Each camera axis on our robot is turned by a steel worm. I need the wheel that it drives, at 30:1.

The worm has one right-hand start, axial module 0.8 and 14 mm pitch diameter. Its axis crosses 19 mm from the wheel's. Heights are from the lower bearing's inner ring: worm axis 7.9 mm, upper bearing's ring 24.3 mm. Only the inner rings, 10.6 mm across, may be touched. The pocket is 28 mm wide.

The shaft is 7.99 mm, with a flat at height 17.9 mm that faces 0° or, in one drive, 180°. A 4 mm magnetic switch lies parallel to 0° at that height, with its tip at 30°, 11.8 mm from the axis. It must see a magnet, 3 mm across and 2 mm thick, when the wheel stands 80° back from the position in which these angles are given.

Torque is 1.5 N m, with 3 N m in a jam. Greased, indoors, 40 a year. Backlash must allow for a mesh with no adjustment.

Bronze against a steel worm is the pairing that slides well in grease, so I use phosphor bronze, turned and reamed, then hobbed.

Thirty teeth of module 0.8 give a 24 mm pitch circle, which fits the 19 mm centres. The face is 8 mm, cut at the worm's lead angle of 3.3° but not throated, so the wheel's height isn't critical. At 3 N m a tooth takes 250 N, or about 110 MPa if the whole face carries. Contact is narrower than that, so wear is to be tested. I thin the teeth by 0.03 mm as my share of the backlash.

The wheel is 24.1 mm long and leaves 0.2 mm of end float. Both ends step down to 10.6 mm, to touch only the inner rings. The 21 mm hub passes under the switch.

One M3 thread runs right across the hub. It takes a set screw on each side, so either direction of the flat works. The magnet's hole, 3.1 mm wide and 2.2 mm deep, lies at 110°: 80° back from there is the switch.

CAD program (CadQuery, mm):

```python
"""Worm wheel. z = 0 is its lower end, 0.2 mm above the lower bearing's inner ring when the wheel bears on the upper one."""

import math
import cadquery as cq

DRILL_POINT = 118
EDGE = 0.3  # lead-in chamfer
SLIP = 0.03  # goes on the bore of a slip fit, or comes off its shaft
AXLE_BEARING = (8, 16, 5)  # F688, and 688 on the worms
BEARING_FLANGE, END_FLOAT = 1.1, 0.2  # one bearing of a flanged pair floats


def stepped(*steps, inside=False, edge=EDGE):
    """The (radius, z) outline of steps (diameter, z at its end) from z = 0, with a chamfer on each outer corner."""
    points, z, way = [], 0, -1 if inside else 1
    for k, (d, end) in enumerate(steps):
        rises = [way * (d - steps[i][0]) / 2 if 0 <= i < len(steps) else d for i in (k - 1, k + 1)]
        a, b = (max(0, min(edge, rise / 2)) for rise in rises)
        points += [(d / 2 - way * a, z), (d / 2, z + a)] if a else [(d / 2, z)]
        points += [(d / 2, end - b), (d / 2 - way * b, end)] if b else [(d / 2, end)]
        z = end
    return points


PAN_RANGE = 82
OVERTRAVEL = 2
WORM_MODULE, WORM_TEETH, WORM_PITCH_D, WORM_FACE = 0.8, 30, 14, 8
WORM_HELIX = math.degrees(math.atan(WORM_MODULE / WORM_PITCH_D))
WORM_BACKLASH = 0.03
WORM_WHEEL_HUB_D = 21
CASE_HALF = 23
COVER_T = 4
CASE_RIM = CASE_HALF - COVER_T
CASE_FLOOR = -9
COVER_SPIGOT = 1.5
HALL_AT = (6, 10)
MAGNET_HOLE = 3.1
MAGNET_DEPTH = 2.2
MAGNET_ANGLE = 30 + PAN_RANGE - OVERTRAVEL
WHEEL_Z = CASE_FLOOR + BEARING_FLANGE + END_FLOAT
WORM_WHEEL_L = CASE_RIM - COVER_SPIGOT - BEARING_FLANGE - WHEEL_Z
WORM_WHEEL_MIDDLE, WORM_WHEEL_SCREW = -WHEEL_Z, HALL_AT[1] - WHEEL_Z
WORM_WHEEL_OUTSIDE = stepped((10.6, WORM_WHEEL_MIDDLE - WORM_FACE / 2), (WORM_MODULE * (WORM_TEETH + 2), WORM_WHEEL_MIDDLE + WORM_FACE / 2), (WORM_WHEEL_HUB_D, WORM_WHEEL_L - 1), (10.6, WORM_WHEEL_L), edge=0.2)
WORM_WHEEL_INSIDE = stepped((AXLE_BEARING[0] + SLIP, WORM_WHEEL_L), inside=True, edge=0.2)


def gap_flank(module, teeth, backlash, count=5):
    """Points (radius, angle from the middle of a tooth gap) up one involute flank, from the root to past the tip."""
    pitch, pressure = module * teeth / 2, math.radians(20)
    base, root, tip = pitch * math.cos(pressure), pitch - 1.25 * module, pitch + 1.15 * module
    involute = lambda a: math.tan(a) - a
    half = lambda r: (math.pi * module / 2 + backlash) / (2 * pitch) - involute(pressure) + involute(math.acos(min(1, base / r)))
    return [(r, half(r)) for r in (root + (tip - root) * k / count for k in range(count + 1))]


flank = [(r * math.cos(a), r * math.sin(a)) for r, a in gap_flank(WORM_MODULE, WORM_TEETH, WORM_BACKLASH)]
other = [(x, -y) for x, y in flank]
reach = WORM_FACE / 2 + 0.5
twist = math.degrees(reach * math.tan(math.radians(WORM_HELIX)) / (WORM_MODULE * WORM_TEETH / 2))
gap = (
    cq.Workplane("XY", origin=(0, 0, WORM_WHEEL_MIDDLE - reach))
    .transformed(rotate=(0, 0, 180 / WORM_TEETH - twist))
    .spline(flank)
    .lineTo(*other[-1])
    .spline(other[::-1])
    .close()
    .twistExtrude(2 * reach, 2 * twist)
)

wheel = (
    cq.Workplane("XZ")
    .polyline(WORM_WHEEL_OUTSIDE + WORM_WHEEL_INSIDE[::-1])
    .close()
    .revolve(360, (0, 0, 0), (0, 1, 0))
)
for k in range(WORM_TEETH):
    wheel = wheel.cut(gap.rotate((0, 0, 0), (0, 0, 1), k * 360 / WORM_TEETH))

hub_r = WORM_WHEEL_HUB_D / 2
screw_hole = cq.Workplane("YZ", origin=(hub_r, 0, WORM_WHEEL_SCREW)).circle(3 / 2).extrude(-WORM_WHEEL_HUB_D)

magnet_floor = hub_r - MAGNET_DEPTH
magnet_point = MAGNET_HOLE / 2 / math.tan(math.radians(DRILL_POINT / 2))
magnet_hole = (
    cq.Workplane("XY", origin=(0, 0, WORM_WHEEL_SCREW))
    .polyline([(hub_r, 0), (hub_r, MAGNET_HOLE / 2), (magnet_floor, MAGNET_HOLE / 2), (magnet_floor - magnet_point, 0)])
    .close()
    .revolve(360, (0, 0, 0), (1, 0, 0))
    .rotate((0, 0, 0), (0, 0, 1), MAGNET_ANGLE)
)

result = wheel.cut(screw_hole).cut(magnet_hole)
```
